- Job: drive a robot's turning ranger head from a small motor by a soft round belt.
- Datum: the motor's axis; heights from the floor.
- Motor: 1,400 rpm; knurled shaft of 2 mm, whose end is at z 70.6. The deck that it stands under has its top at z 64. Two M2 screws hold it from above, 8.5 mm from the axis; their heads are 4 mm wide and rise to z 65.6.
- Belt: 1.5 mm round silicone, centre at z 68.
- Head: pitch radius 22 mm, its axis 62 mm away. It should turn at 300 rpm, within 10 %, and takes 0.002 N m, or 0.006 N m at most.
- The belt is stretched on by hand and must stay on.
- Dry and fairly clean, under a cover.
- 200,000 a year.

For 300 rpm at the head the pitch radius should be 22 × 300 / 1,400 = 4.7 mm. I take 5 mm, which gives 318 rpm and leaves a little for slip. The belt still wraps 148° of the pulley, and its greatest pull is only 0.006 N m / 22 mm = 0.27 N.

The groove is a vee with a narrow floor, so the belt touches both flanks and floor. Its rims stand 0.3 mm above the belt, to keep it on.

The bore is 1.94 mm, a press fit on the knurled 2 mm shaft, with a bevel at the lower end to start it straight. At 5.2 mm long, the pulley ends flush with the shaft and clears the deck by 1.4 mm. The motor's screw heads rise 0.2 mm past its lower face, but begin 6.5 mm from the axis, so the rims, 6.05 mm in radius, clear them by 0.45 mm.

Acetal moulds such small forms accurately and grips the knurl. The mould splits through the axis, which frees the groove, and a slide draws the bore.

The part in FreeCAD (millimetres):

```python
"""Lidar pulley."""

import FreeCAD as App
import Part
from FreeCAD import Vector

BELT_Z = 68
PULLEYS = (22, 5)

BELT_D = 1.5


def groove(pitch_r):
    """A vee that the round belt lies in, as corners of a profile from below."""
    r = pitch_r - BELT_D / 2
    return [(r + 1.8, BELT_Z - 2.6), (r + 1.8, BELT_Z - 1.9), (r, BELT_Z - 0.36), (r, BELT_Z + 0.36), (r + 1.8, BELT_Z + 1.9), (r + 1.8, BELT_Z + 2.6)]


profile = [(0.97, BELT_Z - 2.3), (1.27, BELT_Z - 2.6), *groove(PULLEYS[1]), (0.97, BELT_Z + 2.6)]
points = [Vector(r, 0, z) for r, z in profile]
section = Part.Face(Part.makePolygon(points + points[:1]))
pulley = section.revolve(Vector(0, 0, 0), Vector(0, 0, 1), 360)

result = pulley
Part.show(result)
```
